Rain and hose water must stay out of an outdoor switch enclosure at the joint between lid and base, to IP65. The lid has a groove 2 mm wide and 4 mm deep. Its centreline runs 2 mm inside a 115 × 175 mm outline, with 4 mm corner radii, and bends inward on a 7.5 mm radius round two screws on the long axis, 76 mm from the centre. A tongue on the base, 1.2 mm wide, enters the groove by 1.7 mm when the shells meet. Only those two screws, at 0.8 N·m, close the joint. The seal must stay in the lid when it is taken off and turned over, and last outdoors from −25 to +70 °C. We need 50,000 a year.

Two lightly tightened screws must close a seal more than half a metre long, so the rubber has to be soft: EPDM of 40 Shore A, which also stands weather. I mould it as an endless ring to the groove's path, because a cut cord would have a joint that can leak.

The tongue leaves 2.3 mm of the groove's depth. A section 3 mm high is squeezed 0.7 mm, or 23%. At 1.5 mm wide it goes easily into the 2 mm groove, and the rubber can bulge into the space beside the tongue.

A loose ring would fall out of an upturned lid. Twenty round beads, 2.4 mm across and mostly 30 mm apart, are wider than the groove and grip its walls.

The part in FreeCAD (millimetres):

```python
"""Lid gasket."""

import FreeCAD as App
import Part
from FreeCAD import Vector

WIDTH = 115
HEIGHT = 175
CORNER_R = 6
SCREW_Y = 76
DETOUR_R = 5.5
SEAL_LINE = 2
GASKET_W = 1.5
GASKET_H = 3
BEAD_D, BEAD_PITCH = 2.4, 30


def both_ends(shape):
    """A shape and its twin, half a turn about z."""
    return [shape, shape.rotated(Vector(0, 0, 0), Vector(0, 0, 1), 180)]


def sealed_room(inset):
    """The rim's outline, set in; it passes inside the lid screws."""
    x, y = WIDTH / 2 - inset, HEIGHT / 2 - inset
    room = Part.makeBox(2 * x, 2 * y, GASKET_H, Vector(-x, -y, 0))

    r = DETOUR_R + inset
    left, right = Vector(-r, SCREW_Y, 0), Vector(r, SCREW_Y, 0)
    arc = Part.Arc(left, Vector(0, SCREW_Y - r, 0), right).toShape()
    sides = Part.makePolygon([right, Vector(r, HEIGHT, 0), Vector(-r, HEIGHT, 0), left])
    detour = Part.Face(Part.Wire([arc] + sides.Edges)).extrude(Vector(0, 0, GASKET_H))
    room = room.cut(both_ends(detour))

    corners = [
        e for e in room.Edges
        if e.BoundBox.ZLength > GASKET_H / 2 and abs(e.CenterOfMass.y) > y - 0.01
    ]
    return room.makeFillet(CORNER_R - inset, corners)


def seal_band(width):
    return sealed_room(SEAL_LINE - width / 2).cut(sealed_room(SEAL_LINE + width / 2))


# beads that grip the groove
places = []
for side in (-1, 1):
    for i in range(6):
        places.append(Vector(side * (WIDTH / 2 - SEAL_LINE), (i - 2.5) * BEAD_PITCH, 0))
    for i in range(4):
        places.append(Vector((i - 1.5) * BEAD_PITCH, side * (HEIGHT / 2 - SEAL_LINE), 0))
beads = [Part.makeCylinder(BEAD_D / 2, GASKET_H, place) for place in places]

result = seal_band(GASKET_W).multiFuse(beads).removeSplitter()
Part.show(result)
```
